The canopy lid of our drone hangs on two friction hinges of 1.5 N m each. The lid is formed ASA, 2 mm thick, and the hinge leaf, only 40 mm wide, would strain it. Design what backs the leaf inside the lid.

Measure from the hinge line, into the lid. The leaf's two 3 mm rivets are at 11 mm, 26 mm apart. A foam seal touches the lid up to 5 mm. Under it a ledge lies 4.2 mm below the lid's inner face, out to 9 mm.

Sideways, the lid's flat part ends 56 mm from the middle of the hinge. Across that direction it curves with a radius of 850 mm. The lid is opened for every battery change, in all weathers. Quantity: 400 a year.

The hinge bends the lid's skin along a line. Over the leaf's 40 mm, a 2 mm skin has a section modulus of 27 mm³, and 1.5 N m gives 56 MPa, more than ASA stands. Spread over 100 mm it falls to 22 MPa. So the plate is 100 mm long, and still ends 6 mm short of the lid's rounded edge.

It is 14 mm wide and lies from 5.5 to 19.5 mm behind the hinge line, clear of the seal. The two rivet holes, 3.1 mm, are 1.5 mm off its middle toward the hinge. Over that width the lid's curve departs from flat by only 0.03 mm, which the glue fills, so no forming is needed.

At 1.5 mm thick it stays above the ledge. 5052 sheet is cut by laser, with 3 mm corner radii, tumbled and anodised.

The model, in OpenSCAD:

```openscad
// Hinge plate. Spreads a hinge's torque into the lid.
//
// The origin is the plate's middle, 12.5 mm from the hinge line; Y points away from the hinge, into the lid.

$fn = 96;

SHEET_T = 1.5;
PLATE = [100, 14];
PLATE_R = 3;
PLATE_AT = 12.5;

LEAF_RIVETS = [-13, 13];
LEAF_REACH = 11;
RIVET_HOLE = 3.1;

// Round holes of a sketch.
module holes(places, d) {
    for (p = places)
        translate(p)
            circle(d = d);
}

module outline() {
    difference() {
        offset(r = PLATE_R)
            square([PLATE[0] - 2 * PLATE_R, PLATE[1] - 2 * PLATE_R], center = true);
        holes([for (x = LEAF_RIVETS) [x, LEAF_REACH - PLATE_AT]], RIVET_HOLE);
    }
}

linear_extrude(height = SHEET_T)
    outline();
```
